The thigh of a small fighting robot joins two standard servos, one driving the hip and one the knee, whose parallel output axes are 64 mm apart. Each case is 40 x 20 mm, its upright corners rounded to 2 mm, with its axis 10 mm from the outer end, which leaves 4 mm between the cases; a lead outlet stands 1.5 mm out of each outer end, and the servos go in bottom first. The lugs' undersides lie in one plane, 8 mm outboard of the leg's middle. Each outer lug has two holes 10 mm apart, 14 mm beyond its axis; the facing lugs are cut short and notched for two 1.6 mm screws 10 mm apart at mid-gap, and a matching bar lies on the inner side. Both ends turn in forks 37.6 mm wide, with 20.5 mm of room round each axis. Each servo stalls at 1.3 N m, and a landing puts 70 N along the thigh. Two are needed a year.

Both lug planes coincide, so one flat rib, 16 mm thick, carries both servos. I mill it from ABS plate: it is light, and it takes screw threads directly.

Two closed pockets, 40.3 x 20.3 mm, hold the cases. At stall a case pushes on its pocket's side walls, near their ends, with about 1.3 N m / 40 mm = 33 N. The side walls are at least 3.35 mm thick. Along the thigh, two such walls give 107 mm², so 70 N is 0.7 MPa.

A 4 x 6 mm notch at each outer end lets the lead outlet through. The rounded ends reach 19.5 mm from their axes, which leaves 1 mm in the forks.

Between the pockets stands a web of 3.7 mm. That is too thin for M3, so it takes M1.6 threads from both faces, for the bar over the cut lugs and the one on the inner side. The outer lugs get M3 threads right through the rib. The front edge rises to a ridge.

CAD program (CadQuery, mm):

```python
"""Thigh frame."""

import math
import cadquery as cq

THIGH = 64
CASE_L = 40
CASE_W = 20
CASE_MID = 10
LUG_PITCH = (48, 10)
LEAD_NOTCH = (4, 6)
RIB = 16
WALL = 13.5
PLAY = 0.15
BREAK = 0.5
CORNER = 2.4
PITCH = {1.6: 0.35, 2: 0.4, 3: 0.5}
THIGH_RIDGE = (-18, -26)


def belt(plane, *wheels):
    """The outline that a belt takes, anticlockwise round wheels (x, y, r): r < 0 bends inward, r = 0 is a sharp corner."""
    pairs = list(zip(wheels, wheels[1:] + wheels[:1]))
    ways = [math.atan2(b[1] - a[1], b[0] - a[0]) + math.asin((a[2] - b[2]) / math.dist(a[:2], b[:2])) for a, b in pairs]

    def touch(wheel, way):
        return wheel[0] + wheel[2] * math.sin(way), wheel[1] - wheel[2] * math.cos(way)

    outline = plane.moveTo(*touch(wheels[0], ways[0]))
    for (a, b), come, go in zip(pairs, ways, ways[1:] + ways[:1]):
        outline = outline.lineTo(*touch(b, come))
        if b[2]:
            turn = (go - come) % math.copysign(math.tau, b[2])
            outline = outline.threePointArc(touch(b, come + turn / 2), touch(b, go))
    return outline.close()


def servo_pocket(z, way):
    """Room for a standard servo case with its output axis at z; the notch passes the lead."""
    case = (
        cq.Workplane("XY", origin=(0, 0, z - way * CASE_MID))
        .box(RIB, CASE_W + 2 * PLAY, CASE_L + 2 * PLAY)
        .edges("|X")
        .fillet(CORNER)
    )
    notch = (
        cq.Workplane("YZ", origin=(-RIB / 2, 0, z + way * (CASE_L / 2 - CASE_MID)))
        .slot2D(2 * LEAD_NOTCH[1], LEAD_NOTCH[0], 90)
        .extrude(RIB)
    )
    return case.union(notch)


def tapped_blind(y, z, d, depth):
    """A thread from the rib's +x face, with its drilled end and point."""
    drill = d - PITCH[d]
    thread_end = RIB / 2 - depth
    drill_end = thread_end - 3 * PITCH[d]
    return (
        cq.Workplane("XY", origin=(0, y, z))
        .polyline([
            (RIB / 2, 0),
            (RIB / 2, d / 2),
            (thread_end, d / 2),
            (thread_end, drill / 2),
            (drill_end, drill / 2),
            (drill_end - 0.3 * drill, 0),
        ])
        .close()
        .revolve(360, (0, 0, 0), (1, 0, 0))
    )


def frame_end(z, way):
    """Two wheels that round a servo frame's end inside the room of its fork."""
    return (way * 4.5, z + way * 9.5, WALL - 4.5), (-way * 4.5, z + way * 9.5, WALL - 4.5)


SERVOS = ((0, 1), (-THIGH, -1))
HOLE_YS = (-LUG_PITCH[1] / 2, LUG_PITCH[1] / 2)

thigh = belt(
    cq.Workplane("YZ", origin=(-RIB / 2, 0, 0)),
    *frame_end(0, 1), (*THIGH_RIDGE, 0), *frame_end(-THIGH, -1),
).extrude(RIB)
for z, way in SERVOS:
    thigh = thigh.cut(servo_pocket(z, way))
thigh = thigh.faces(">X or <X").edges().chamfer(BREAK)

lug_holes = [(y, z + way * (LUG_PITCH[0] / 2 - CASE_MID)) for z, way in SERVOS for y in HOLE_YS]
thigh = thigh.cut(cq.Workplane("YZ").pushPoints(lug_holes).circle(3 / 2).extrude(RIB, both=True))

for y in HOLE_YS:
    stub_hole = tapped_blind(y, -THIGH / 2, 1.6, 6.1)
    thigh = thigh.cut(stub_hole).cut(stub_hole.mirror("YZ"))

result = thigh
```
